In a parallel-arm haptic device, a pair of bars is hinged to a short shaft, one at each end, and the shaft turns in a barrel. Positions run along the shaft from the barrel's middle.

- The barrel has a 6 mm bore ball bearing at each end. Their outer faces lie at ±14.6 mm.
- A spring washer, 0.5 mm thick when fitted, preloads the bearings from one side.
- The bars' pivots cross the shaft at right angles at ±30 mm. Each is a stack of two 4 mm bore bearings, 9 mm high with its spacer, in a bar head of 14.5 mm diameter.
- The stacks lie on one side of the shaft, as close to its axis as possible.
- Each bar pushes or pulls with up to 130 N, reversing.
- The shaft has to go into the finished barrel from one end.
- 240 are needed a year. No play is allowed.

The overhang from bearing to bar sets the stress. The weakest turned section is a 5 mm clip groove that begins at 15.1 mm: 130 N x 14.9 mm / 12.27 mm³ = 158 MPa, reversing. The groove's sharp corners about double this in fatigue, to some 320 MPa. Beside each M4 pivot thread at most 1 mm of metal remains. I chose 17-4PH stainless bar, aged to 1070 MPa, which needs no hardening after machining. Turned, it endures about 0.4 x 1070 = 430 MPa, a third more than the groove sees at the full 130 N. 420 stainless bar, tempered to 800 MPa, endures about 320 MPa and would have nothing in hand.

The shaft is 5.99 mm in diameter and 70 mm long. A 7.2 mm collar rests on one bearing. On the other side the clip holds the preload washer, so the shaft slides in from one end. This sliding fit leaves about 0.01 mm in the 6 mm bores, which the washer doesn't take up, so by itself it would give play whenever the bars' load reverses. Both inner rings are therefore bonded to the shaft with a little retaining compound, which cures with washer and clip in place.

Flats 1.8 mm from the axis start at 22.4 mm, just inside the bar head's edge at 22.75 mm. They bring the bearing stacks close to the axis and let a 0.5 mm shim lift the head clear. The metal under the flat is 4.8 mm thick and is tapped M4 right through.

Turning comes first, then the flats are milled and the threads cut in a jig.

The model, in FreeCAD:

```python
"""Cross shaft, of 17-4PH stainless bar aged to 1070 MPa."""

import FreeCAD as App
import Part
from FreeCAD import Vector

BAR_Y = 30
BARREL_L = 27
CROSS_D, CROSS_L, CROSS_FLAT, CROSS_FLAT_FROM = 6, 70, 1.8, 22.4
F686 = (6, 13, 5, 15, 1.1)
SHAFT_SLIP = 0.01  # filled by retaining compound, which bonds both inner rings to the shaft
WAVE = 0.5
X = Vector(1, 0, 0)


def spun(*profile):
    """Revolves a profile of (radius, z) about Z."""
    points = [Vector(radius, 0, z) for radius, z in profile]
    half = Part.Face(Part.makePolygon(points + points[:1]))
    return half.revolve(Vector(0, 0, 0), Vector(0, 0, 1), 360)


CLIP_Z = BARREL_L / 2 + F686[4] + WAVE

r, end, collar = (CROSS_D - SHAFT_SLIP) / 2, CROSS_L / 2, BARREL_L / 2 + F686[4]
shaft = spun(
    (0, -end), (r - 0.4, -end), (r, 0.4 - end),
    (r, -CLIP_Z - 0.75), (2.5, -CLIP_Z - 0.75), (2.5, -CLIP_Z), (r, -CLIP_Z),
    (r, collar), (3.6, collar), (3.6, collar + 1.5), (r, collar + 1.5),
    (r, end - 0.4), (r - 0.4, end), (0, end),
)
for side in (-1, 1):
    low = min(side * CROSS_FLAT_FROM, side * end)
    flat = Part.makeBox(4 - CROSS_FLAT, 8, end - CROSS_FLAT_FROM, Vector(CROSS_FLAT, -4, low))
    hole = Part.makeCylinder(4 / 2, 8, Vector(-4, 0, side * BAR_Y), X)
    shaft = shaft.cut(flat).cut(hole)

result = shaft
Part.show(result)
```
